Inside a drone's outer-rotor motor, one fixed piece holds windings and bearings on the housing below. Heights are from the housing's four bosses.

- Housing: M4 screws from below through the bosses, on a 39.5 mm radius at 45°. A rim, 92 mm inside and 95 mm outside, rises to 1.3 mm and must not carry load.
- Stator: bore 52 mm, from 14 to 34 mm high, bonded. Its winding hangs down to 10.6 mm between radii 29.5 and 39.
- Rotor: its ring, 86 mm inside and 89 mm outside, turns round the stator from 11 mm up, and its cap's ceiling is at 39 mm. The carrier must touch neither.
- Two bearings 12 x 24 x 6 mm, at 0 to 6 and 27 to 33 mm; the upper goes in from above, the lower from below.
- Three motor pins pass down at a 32 mm radius, at 169, 180 and 191°, each in a 4.9 mm collar.
- Thrust 123 N upward, torque 5.2 N m.
- Cooling air must get in; dust must not fall on the controller beneath.
- 200 a year, as light as possible.

Bearings and stator must share one axis, so the carrier is turned from 6061-T6 and then pocketed on the mill.

Both bearing seats are 23.98 mm, slightly tight, with a shoulder of 21 mm bore between them. The lower bearing pushes the thrust up into this shoulder. At mid tolerance the seats grip by 0.013 mm, which is gone at about 65 °C because aluminium grows more than steel. The windings can make the carrier hotter than that, so both outer rings are also fixed with retaining compound. The stator seat is 51.94 mm, which leaves room for glue, and a ledge under it sets its height.

A spigot of 91.9 mm centres the carrier in the housing's rim. The flange begins at 1.5 mm, so the rim stays 0.2 mm clear and only the bosses bear.

Eight curved pockets take out weight. They leave four spokes, which run from the bearing tube straight to the screws, where the load goes. The pockets end 1.5 mm above the underside, and this floor keeps dust off the controller. Twelve notches in the outer band let air in above it. Three 5 mm holes pass the motor's pins.

CAD program (CadQuery, mm):

```python
"""Stator carrier. The housing's bosses, from which the brief measures heights, are at z = 10 (BOSS_TOP)."""

import math
import cadquery as cq

LEAD_IN = 0.5
TUB_D, TUB_BORE = 95, 92
BOSS_TOP = 10
FLANGE_Z = 11.5
POD_SCREW_R = 39.5
LIP_TOP, BAND_D, BAND_TOP = 13, 87, 20
BAND_VENT_W, BAND_VENT_Z, BAND_VENT_PITCH = 9, 14.5, 18  # three through the wall of each pocket in the rim
STATOR_BORE = 52
STATOR_Z = 24
STATOR_H = 20
GLUE_LINE = 0.03
BEARING_D = 24
BEARING_W = 6
BEARINGS_Z, BEARING_PRESS = (BOSS_TOP, 37), 0.02  # seats N7, at mid tolerance tight up to about 65 C
POST_D, POST_TOP, SHOULDER_D = 29, 45.5, 21  # the carrier's bearing tube
CORE_POCKET, RIM_POCKET = (19.5, 9.8, 4, 53), (35, 14, 4, 58)  # radius, width, count, arc
POCKET_Z = BOSS_TOP + 1.5  # their floor closes the housing
PHASE_R, PHASE_PITCH, PHASE_HOLE = 32, 11, 5


def polar(r, angle):
    return (r * math.cos(math.radians(angle)), r * math.sin(math.radians(angle)))


def kidneys(pattern, z, start=0):
    """A sketch of curved slots round the axis."""
    r, width, count, arc = pattern
    inner, outer = r - width / 2, r + width / 2
    sketch = cq.Workplane("XY", origin=(0, 0, z))
    for k in range(count):
        middle = start + 360 / count * k
        first, last = middle - arc / 2, middle + arc / 2
        sketch = (
            sketch.moveTo(*polar(inner, first))
            .threePointArc(polar(inner, middle), polar(inner, last))
            .tangentArcPoint(polar(outer, last), relative=False)
            .threePointArc(polar(outer, middle), polar(outer, first))
            .tangentArcPoint(polar(inner, first), relative=False)
            .close()
        )
    return sketch


CARRIER_SPIGOT_R, CARRIER_SEAT_R = TUB_BORE / 2 - 0.05, STATOR_BORE / 2 - GLUE_LINE
CARRIER_TOP = [(POST_D / 2 - LEAD_IN, POST_TOP), (POST_D / 2, POST_TOP - LEAD_IN), (POST_D / 2, STATOR_Z + STATOR_H),
               (CARRIER_SEAT_R - LEAD_IN, STATOR_Z + STATOR_H), (CARRIER_SEAT_R, STATOR_Z + STATOR_H - LEAD_IN), (CARRIER_SEAT_R, STATOR_Z),
               (STATOR_BORE / 2 + 1.5, STATOR_Z), (STATOR_BORE / 2 + 1.5, BAND_TOP), (BAND_D / 2 - LEAD_IN, BAND_TOP),
               (BAND_D / 2, BAND_TOP - LEAD_IN), (BAND_D / 2, LIP_TOP), (TUB_D / 2 - LEAD_IN, LIP_TOP), (TUB_D / 2, LIP_TOP - LEAD_IN),
               (TUB_D / 2, FLANGE_Z)]
CARRIER_FOOT = [(CARRIER_SPIGOT_R, FLANGE_Z), (CARRIER_SPIGOT_R, BOSS_TOP + LEAD_IN), (CARRIER_SPIGOT_R - LEAD_IN, BOSS_TOP)]


def bearing_seat(mouth, floor):
    r = (BEARING_D - BEARING_PRESS) / 2
    return [(r + LEAD_IN, mouth), (r, mouth + math.copysign(LEAD_IN, floor - mouth)), (r, floor), (SHOULDER_D / 2, floor)]


LOWER_SEAT, UPPER_SEAT = bearing_seat(BOSS_TOP, BEARINGS_Z[0] + BEARING_W), bearing_seat(POST_TOP, BEARINGS_Z[1])


def band_vents():
    sketch = cq.Workplane("XY", origin=(0, 0, BAND_VENT_Z))
    for i in (-1, 0, 1):
        sketch = sketch.polarArray(BAND_D / 2, BAND_VENT_PITCH * i, 360, RIM_POCKET[2]).slot2D(2 * BAND_VENT_W, BAND_VENT_W)
        sketch = sketch.workplane(origin=(0, 0, BAND_VENT_Z)) if False else sketch.center(0, 0)
    return sketch


pod_screws = (
    cq.Workplane("XY", origin=(0, 0, BOSS_TOP))
    .polarArray(POD_SCREW_R, 45, 360, 4)
    .circle(4 / 2)
    .extrude(BAND_TOP - BOSS_TOP)
)
phase_leads = (
    cq.Workplane("XY", origin=(0, 0, BOSS_TOP))
    .pushPoints([polar(PHASE_R, 180 + k * PHASE_PITCH) for k in (-1, 0, 1)])
    .circle(PHASE_HOLE / 2)
    .extrude(POCKET_Z - BOSS_TOP)
)

carrier = (
    cq.Workplane("XZ")
    .polyline(CARRIER_TOP + CARRIER_FOOT + LOWER_SEAT + UPPER_SEAT[::-1])
    .close()
    .revolve(360, (0, 0, 0), (0, 1, 0))
    .cut(kidneys(CORE_POCKET, POCKET_Z).extrude(POST_TOP))
    .cut(kidneys(RIM_POCKET, POCKET_Z).extrude(BAND_TOP))
    .cut(band_vents().extrude(BAND_TOP))
    .cut(pod_screws)
    .cut(phase_leads)
)

result = carrier
```
